In a robot gripper each finger's knuckle swings on a shaft between two aluminium side plates, and each plate needs a bearing for it. The plates are 5 mm thick, stand 13 apart and have a 10 mm reamed hole. The shaft measures 7.96, the knuckle is 12 wide with a 15 mm hub, and a gear turns on the same shaft 1 mm outside one plate. Gear and finger forces together load a bearing with at most 550 N, while the shaft swings through 48 degrees at up to 60 degrees a second. Splashes of coffee and water are likely, and nobody will oil it. 800 are needed a year.

The movement is slow, 4 mm/s at the shaft, and the pressure is 550 / (8 x 5) = 14 MPa. A plain bush of phosphor bronze takes that when greased, and it doesn't rust when splashed. Dry, it would wear and could score the shaft. As nobody will oil it later, the bore and the flange must be packed with a water-resistant, food-grade grease when the gripper is assembled. A ball bearing would need a larger hole in the plate, and a seal against the splashes.

It is turned and reamed from bar. The outside is 10.03 mm, a 0.03 press in the plate. The bore is 8.00: even if the press closed it by the whole 0.03, the shaft would keep 0.01 of play. The sleeve is 5 long and ends flush with the plate, so it stays clear of the gear.

A thin flange, 13 across and 0.4 thick, lies on the plate's inner face. The knuckle has 0.5 on each side; two flanges leave it 0.1 on each, and it rubs on bronze instead of on aluminium.

The part in build123d (millimetres):

```python
"""Knuckle bush."""

from functools import cache
from build123d import *

EDGE = ("c", 0.3)
SIDE_PLATE_T = 5
KNUCKLE_SHAFT = 8


def outline(*corners, plane=Plane.XY):
    """A closed sketch through corners (x, y), (x, y, "c", chamfer) or (x, y, "r", radius)."""
    with BuildSketch() as shape:
        with BuildLine():
            Polyline(*[c[:2] for c in corners], close=True)
        make_face()
        for x, y, *edge in corners:
            if edge:
                corner = shape.vertices().sort_by_distance((x, y, 0))[0]
                (chamfer if edge[0] == "c" else fillet)(corner, edge[1])
    return plane * shape.sketch


def half_section(*corners):
    """The section of a turned piece, from corners (diameter, z, ...)."""
    return outline(*[(d / 2, *rest) for d, *rest in corners], plane=Plane.XZ)


@cache
def make_knuckle_bush():
    d = KNUCKLE_SHAFT
    with BuildPart() as bush:
        revolve(half_section((d, -0.4), (d + 5, -0.4), (d + 5, 0), (d + 2.03, 0), (d + 2.03, SIDE_PLATE_T, *EDGE), (d, SIDE_PLATE_T)), Axis.Z)
    return bush.part


result = make_knuckle_bush()
```
